Two floor-watching cameras on a delivery robot look out through a slot in its nose, and the slot needs a dark, clear-sighted cover. From the slot's centre, it measures 208 × 20 mm with round ends. The nose is 3 mm thick and bowed to a 700 mm outer radius about an axis that leans back 4.4 degrees. The cover goes in from behind on foam tape 1.1 mm thick, and the cameras stand free of it. It carries only its own weight, but it faces splashes and the odd knock through the slot. Two hundred are needed each year.

The cover must be clear to the cameras and bowed one way, so it is dark acrylic, 2 mm thick, cut flat by laser and draped hot over a form. The tint still has to be checked against the cameras.

It measures 222 × 32 mm with 4 mm corners. That gives the tape 7 mm at each end and 6 mm above and below the slot, a closed frame against splashes.

Wall and tape put its outer face at 700 - 4.1 = 695.9 mm radius. A flat strip of this length would stand 9 mm off the bow. Forcing it round cold would leave it pulling at the tape for good; bent hot, it lies there without load.

The part in FreeCAD (millimetres):

```python
"""Nose window, where it stands in the robot: z = 0 is the floor and -y is forward. The slot's centre, on the nose's outer face, is at (0, -364.5, 85)."""

import math

import FreeCAD as App
import Part
from FreeCAD import Vector

WALL = 3  # formed ABS
FRONT_Y = -371
FRONT_LEAN = 4.4
BOW_R = 700
PAD_Z = 85
PAD_H = 26
PAD_X = 96
TAPE_T = 1.1
WINDOW_T = 2
FRONT = App.Placement(Vector(0, FRONT_Y, 0), App.Rotation(Vector(1, 0, 0), -FRONT_LEAN))


def rounded(w, h, r, at=(0, 0)):
    """The edges of a rounded rectangle in x and z, in order."""
    arcs = []
    for sx, sz, start in ((1, 1, 0), (-1, 1, 90), (-1, -1, 180), (1, -1, 270)):
        centre = Vector(at[0] + sx * (w / 2 - r), 0, at[1] + sz * (h / 2 - r))
        angles = [math.radians(start + a) for a in (0, 45, 90)]
        arcs.append([centre + Vector(r * math.cos(a), 0, r * math.sin(a)) for a in angles])
    edges = []
    for i, points in enumerate(arcs):
        edges.append(Part.Arc(*points).toShape())
        edges.append(Part.LineSegment(points[2], arcs[(i + 1) % 4][0]).toShape())
    return edges


def bow(depth):
    """All that lies behind the bowed front, in the frame of FRONT."""
    return Part.makeCylinder(BOW_R - depth, 1050, Vector(0, BOW_R, -100))


def along_normal(point, depth, y):
    """Where the bow's normal, at the outline's point on the bow, meets the plane at y in the frame of FRONT."""
    lean = math.radians(FRONT_LEAN)
    reach = math.sqrt((BOW_R - depth) ** 2 - point.x ** 2)
    z = (point.z + (BOW_R - reach) * math.sin(lean)) / math.cos(lean)
    return Vector(point.x * (BOW_R - y) / reach, y, z)


def section(outline, depth, y):
    edges = []
    for edge in outline:
        ends = [v.Point for v in edge.Vertexes]
        if abs(ends[0].x - ends[1].x) < 1e-6:
            # the upright ends stay straight
            a, b = [along_normal(p, depth, y) for p in ends]
            edges.append(Part.LineSegment(a, b).toShape())
        else:
            curve = Part.BSplineCurve()
            curve.interpolate([along_normal(p, depth, y) for p in edge.discretize(25)])
            edges.append(curve.toShape())
    return Part.Wire(edges)


def nose_window_outline():
    return rounded(2 * PAD_X + 30, PAD_H + 6, 4, (0, PAD_Z))


outline = nose_window_outline()
depth = WALL + TAPE_T
thickness = WINDOW_T

# the window's edges are square to its bowed face
block = Part.makeLoft([section(outline, depth, 0), section(outline, depth, 20)], True, True)
skin = bow(depth).cut(bow(depth + thickness))
part = skin.common(block)

result = part.transformed(FRONT.toMatrix())
Part.show(result)
```
